Inside a weatherproof housing a broadcast camera is bolted to a flat sled, and its long lens hangs out in front. Give the lens something to rest on, so it doesn't droop or shake when the head moves.

The sled is 4.76 mm thick. The lens axis runs 47.3 mm above its top face. The plain part of the barrel is 70 mm across and 34 mm long; rings that turn lie on both sides of it. M4 countersunk screws, 16 mm long, come up through the sled 25 mm each side of the lens axis.

Reckon with 60 N from a heavy lens, more on the road. The barrel's finish mustn't be marked, and the air in there goes from cold and damp to warm. One per head, 80 a year.

The lens only needs holding up, so this is an open saddle: the camera can be lifted out without undoing anything here.

Acetal is soft enough not to mark the barrel and hardly swells in damp air. The saddle is milled from 16 mm plate and tapped from below. A laser won't do: in acetal this thick it leaves a tapered, melted edge where the barrel rests, and the fumes contain formaldehyde. Sixteen millimetres fits the 34 mm of plain barrel and stays off the turning rings.

The block is 64 mm wide and 24 high. Its 35 mm radius is centred 47.3 mm up, so 12.3 mm of material stands under the barrel and the arc cradles 52 mm of its width. That is enough to stop it rolling sideways. At 60 N the pressure is 60 / (52 × 16) = 0.07 MPa.

The M4 threads are 13 mm deep, and the screws engage 11.2 mm. They lie at the sides, where the block is nearly full height. A lens with another barrel size needs another saddle.

The part in OpenSCAD (millimetres):

```openscad
/* Lens support. It stands on the sled's top face at y = 0, and y points up; z runs along the lens, from the block's middle. */

$fn = 96;

T34 = 3.42;
T48 = 4.76;
PITCH = [[2, 0.4], [3, 0.5], [4, 0.7], [5, 0.8], [6, 1], [8, 1.25], [12, 1.75], [16, 2]];
CRADLE_T = T34;
CRADLE_FLOOR = -76.5;
LENS_H = -21;
LENS_BARREL = 70;
SUPPORT = [16, 64, 24];
SUPPORT_SCREW = 25;
SUPPORT_THREAD = 13;
SLED_TOP = CRADLE_FLOOR + CRADLE_T + T48;
eps = 0.01;

module drill(d, depth, point = false) {
    tip = point ? 0.3 * d : 0;
    rotate_extrude()
        polygon([[0, eps], [0, -depth - tip], [d / 2, -depth], [d / 2, eps]]);
}

// A blind thread, drilled three pitches deeper.
module tap(m, depth) {
    pitch = lookup(m, PITCH);
    drill(m, depth);
    drill(round(10 * (m - pitch)) / 10, depth + 3 * pitch, point = true);
}

module support_outline() {
    width = SUPPORT[1];
    height = SUPPORT[2];
    difference() {
        translate([-width / 2, 0])
            square([width, height]);
        translate([0, LENS_H - SLED_TOP])
            circle(d = LENS_BARREL, $fn = 360);
    }
}

module support() {
    difference() {
        linear_extrude(SUPPORT[0], center = true)
            support_outline();
        for (k = [-1, 1])
            translate([k * SUPPORT_SCREW, 0, 0])
                rotate([90, 0, 0])
                    tap(4, SUPPORT_THREAD);
    }
}

support();
```
